A glass encoder disc has to turn with a motor's shaft, and this part joins the two. Distances run from a shoulder on the shaft, toward its free end.

- Shaft end: 7.97 mm across and 6.5 mm long, with a flat 0.5 mm deep from 1.5 mm on.
- Disc: 25.4 mm outside, bore 13.05, 0.6 thick, lying from 1.5 to 2.1. It is read at a radius of 11.2 mm, where its lines are 0.07 mm apart, so it must run true.
- A fixed reader reaches in to 8.5 mm from the axis.
- A fixed wall stands at 7.5.
- Up to 1000 rpm, with frequent reversals, indoors. The joint to the shaft must hold through parcel drops and come apart for repair.
- 20,000 a year.

Running true is the whole task, so bore, disc seat and flange are turned from bar in one chucking. Aluminium 6061-T6 cuts cleanly and adds little inertia.

The hub pushes against the shaft's shoulder, which sets the disc's height without a gauge. Its flange is 1.5 mm thick and 15.5 mm across. That gives the glass a bonding ring about 1.2 mm wide and stays 0.75 mm inside the reader's nose.

The bore is 8 mm, 0.03 over the shaft, and the 13 mm seat is 0.05 under the disc's bore. If both plays fall the same way, the disc stands 0.015 + 0.025 = 0.04 mm off centre. Over 11.2 mm that is 0.2 degrees, once a turn.

An M2.5 set screw at 4.4 mm bears on the flat, so the hub cannot creep round, and it comes off with one key. A 3 mm screw ends flush with the 13 mm body. The hub is 6.7 mm long and clears the wall by 0.8 mm.

The model, in FreeCAD:

```python
"""Disc hub. The shaft's shoulder is at z = -127, and the shaft's free end points toward -z."""

import FreeCAD as App
import Part
from FreeCAD import Vector

NECK_END = -127
TAIL_D = 8
DISC = (13.05, 25.4, 0.6)  # bore, outside, thickness
DISC_HUB_D = 13
DISC_HUB_FLANGE = (15.5, 1.5)
DISC_Z = NECK_END - DISC_HUB_FLANGE[1] - DISC[2]
DISC_HUB_EDGE = 0.3
DISC_HUB_END = -133.7
SET_SCREW = (2.5, 3)  # thread and length
SET_SCREW_Z = -131.4


def spun(profile):
    """A solid of revolution from (diameter, z) points."""
    points = [Vector(d / 2, 0, z) for d, z in profile]
    face = Part.Face(Part.makePolygon(points + points[:1]))
    return face.revolve(Vector(0, 0, 0), Vector(0, 0, 1), 360)


flange_d, flange_t = DISC_HUB_FLANGE
seat, edge = DISC_Z + DISC[2], DISC_HUB_EDGE
hub = spun([(TAIL_D + 2 * edge, seat + flange_t), (flange_d, seat + flange_t), (flange_d, seat), (DISC_HUB_D, seat), (DISC_HUB_D, DISC_HUB_END + edge),
            (DISC_HUB_D - 2 * edge, DISC_HUB_END), (TAIL_D, DISC_HUB_END), (TAIL_D, seat + flange_t - edge)])
hub = hub.cut(Part.makeCylinder(SET_SCREW[0] / 2, DISC_HUB_D, Vector(0, 0, SET_SCREW_Z), Vector(0, 1, 0)))

result = hub
Part.show(result)
```
